Wanted: the ring that a user turns to draw a bottle up against a sprayer. 50,000 a year, turned with wet, soapy hands, up to 2 Nm.

Heights from the bottle's base, all on its axis:
- The collar hangs on a fixed flange, 32.2 mm across, from 163 to 164.6. Above the flange is a 28 mm stem, over which the collar drops from the top.
- The sprayer's floor is at 167.5; don't rub on it.
- Bottle thread: right-hand, 34.6 mm over the crest, 32.2 mm at the root, pitch 4.23 mm, 1.25 turns starting near 154.2. The crest is 1 mm wide with 30° flanks.
- A bead on the bottle's neck ends at 151.2.

The thread must pull the bottle's rim into a gasket under the flange and stay tight. The full bottle weighs 4 N.

Wet hands need something to hold, so ten ribs stand round the collar and reach 45 mm across at the bottom. They taper toward the top, along the mould's pull, and are cored from below against sink marks.

Polypropylene suits soapy water and slides well on the flange. An inner lip, 2.5 mm thick, rests on the flange with about 1.9 mm of overlap a side and ends 0.4 mm below the floor.

The thread measures 34.9 mm at the root and 32.5 mm at the crest, so it catches the bottle's by (34.6 − 32.5) / 2 = 1.05 mm a side. The collar is moulded with a plain bore and the thread is turned afterwards, which avoids an unscrewing core. A relief above 158.2 gives the tool room to run out.

The model, in FreeCAD:

```python
"""Collar."""

import FreeCAD as App
import Part
from FreeCAD import Vector
from math import radians, tan

NECK_Z = 167.5
NECK_T = 34.6
PITCH = 4.23
THREAD_Z = 154.8
CREST_W = 1
FLANK = 30
COLLAR_Z, COLLAR_TOP, COLLAR_RIBS, COLLAR_T, COLLAR_E, RELIEF_Z = 151.5, 166.2, 10, 34.9, 32.5, 158.2
COLLAR_THREAD_Z = THREAD_Z - CREST_W - (NECK_T - COLLAR_E) / 2 * tan(radians(FLANK)) - 0.02  # its upper flank carries the bottle's
FLANGE_Z = 163
FLANGE_T = 1.6
STEM_D = 28

ORIGIN = Vector(0, 0, 0)
AXIS = Vector(0, 0, 1)


def polygon(points):
    return Part.makePolygon(points + points[:1])


def disc(d, z0, z1):
    return Part.makeCylinder(d / 2, z1 - z0, Vector(0, 0, z0))


def thread(root, crest, z, first, last, width=CREST_W):
    """A coarse right-hand thread between two radii, from turn first to turn last; turn 0 is at height z."""
    way = 1 if crest > root else -1
    foot = root - 0.3 * way
    spread = width / 2 + abs(crest - foot) * tan(radians(FLANK))
    helix = Part.makeHelix(PITCH, PITCH * (last - first), root)
    profile = polygon([
        Vector(foot, 0, -spread), Vector(crest, 0, -width / 2), Vector(crest, 0, width / 2), Vector(foot, 0, spread),
    ])
    ridge = Part.Wire(helix).makePipeShell([profile], True, True)
    return ridge.rotated(ORIGIN, AXIS, 360 * first).translated(Vector(0, 0, z + PITCH * first))


def collar_blank():
    """The collar as moulded, with a plain bore."""
    r, lip = COLLAR_E / 2, FLANGE_Z + FLANGE_T
    # above the relief the bore slopes in to the lip; the thread's cut clears that part
    section = [
        (COLLAR_T / 2 + 0.2, COLLAR_Z), (20.4, COLLAR_Z), (20, COLLAR_TOP - 0.4), (19.6, COLLAR_TOP), (18.6, COLLAR_TOP), (18.4, NECK_Z - 0.4),
        (STEM_D / 2 + 0.3, NECK_Z - 0.4), (STEM_D / 2 + 0.2, lip), (r - 0.01, (COLLAR_Z + 1.2 + lip) / 2), (r + 0.05, COLLAR_Z + 1.2),
    ]
    body = Part.Face(polygon([Vector(x, 0, z) for x, z in section])).revolve(ORIGIN, AXIS, 360)

    grip_top = COLLAR_TOP - 0.6
    grip = Part.makeLoft([
        polygon([Vector(x, y, COLLAR_Z) for x, y in [(19.2, -6.5), (22.5, -3.5), (22.5, 3.5), (19.2, 6.5)]]),
        polygon([Vector(x, y, grip_top) for x, y in [(19, -3.7), (21.1, -2.2), (21.1, 2.2), (19, 3.7)]]),
    ], True)

    # the ribs are cored from below
    x0, x1, y1, depth = 20.1 - 0.8, 20.1 + 0.8, 2.2, 9.5
    draft = depth * tan(radians(1.5))
    core = Part.makeWedge(x0, 0, -y1, -y1 + draft, x0 + draft, x1, depth, y1, y1 - draft, x1 - draft)
    core = core.rotated(ORIGIN, Vector(1, 0, 0), 90).translated(Vector(0, 0, COLLAR_Z))

    angles = [270 + 360 / COLLAR_RIBS * i for i in range(COLLAR_RIBS)]
    for angle in angles:
        body = body.fuse(grip.rotated(ORIGIN, AXIS, angle))
    body = body.removeSplitter()
    for angle in angles:
        body = body.cut(core.rotated(ORIGIN, AXIS, angle))
    return body


def make_collar():
    """A full-depth thread can't strip off a core, and the moulds have none that unscrews: it is cut, and ends in a relief."""
    ridge = thread(COLLAR_T / 2, COLLAR_E / 2, COLLAR_THREAD_Z, -1, 2).common(disc(COLLAR_T + 2, COLLAR_Z, RELIEF_Z))
    return collar_blank().cut(disc(COLLAR_T, COLLAR_Z, FLANGE_Z + FLANGE_T).cut(ridge))


result = make_collar()
Part.show(result)
```
